A mower's engine drives a 900 W alternator by a narrow cogged V-belt of section XPZ, and this is the pulley on the alternator; 500 are needed a year. The engine's pulley has a datum diameter of 91 mm and turns at 3,200 rpm, while the alternator wants 4,700 to 5,200 rpm and about 2 N m. Its shaft is 15 mm thick with a 5 mm parallel key, has a shoulder 8 mm above the belt's middle plane, and ends 7 mm below that plane with an M6 thread for a bolt and washer, all under a guard that still lets in dust and damp.

Speed sets the diameter. A datum diameter of 59 mm gives 3,200 × 91/59 = 4,940 rpm, and the outside is then 63 mm. At 2 N m the belt's net pull is only 2/0.0295 = 68 N, so strength decides nothing here. Free-cutting steel is quick to turn, and it is zinc plated against damp.

The groove has 34 degrees, the ISO 4183 angle for datum diameters up to 80 mm, because the belt's wedge gets narrower when it is bent this tightly. It is 9.7 mm wide at the rim and 11 mm deep.

The pulley is 16 mm wide and symmetrical, so the belt runs true whichever way round it is fitted. It also stands 1 mm past the shaft's end, so the washer clamps the pulley and not the shaft. The keyway is broached right through and reaches 9.8 mm from the axis, which leaves more than 10 mm of steel under the groove.

The model, in CadQuery:

```python
"""Alternator pulley."""

from math import radians, tan
import cadquery as cq

PULLEY_W = 16
ALTERNATOR_PULLEY_D = 63
GROOVE_TOP = 9.7
GROOVE_DEPTH = 11
ALTERNATOR_GROOVE_ANGLE = 34
ALTERNATOR_SHAFT = 15
ALTERNATOR_KEY = 5
ALTERNATOR_KEYWAY = 9.8


def turned(*corners):
    """A half section (radius, z) for revolving about z."""
    return cq.Workplane("XZ").polyline(corners).close()


def keyway(width, reach, length):
    return cq.Workplane("XY").box(reach, width, 2 * length, centered=(False, True, True))


def groove_half(depth, angle):
    return GROOVE_TOP / 2 - depth * tan(radians(angle / 2))


def pulley(d, angle, bore, key, reach):
    r, w = d / 2, PULLEY_W / 2
    half = [
        (bore / 2, w - 0.5),
        (bore / 2 + 0.5, w),
        (r - 0.5, w),
        (r, w - 0.5),
        (r, GROOVE_TOP / 2),
        (r - GROOVE_DEPTH, groove_half(GROOVE_DEPTH, angle)),
    ]
    wheel = turned(*half, *((x, -z) for x, z in half[::-1])).revolve(360, (0, 0, 0), (0, 1, 0))
    return wheel.cut(keyway(key, reach, PULLEY_W))


result = pulley(
    ALTERNATOR_PULLEY_D, ALTERNATOR_GROOVE_ANGLE, ALTERNATOR_SHAFT, ALTERNATOR_KEY, ALTERNATOR_KEYWAY
)
```
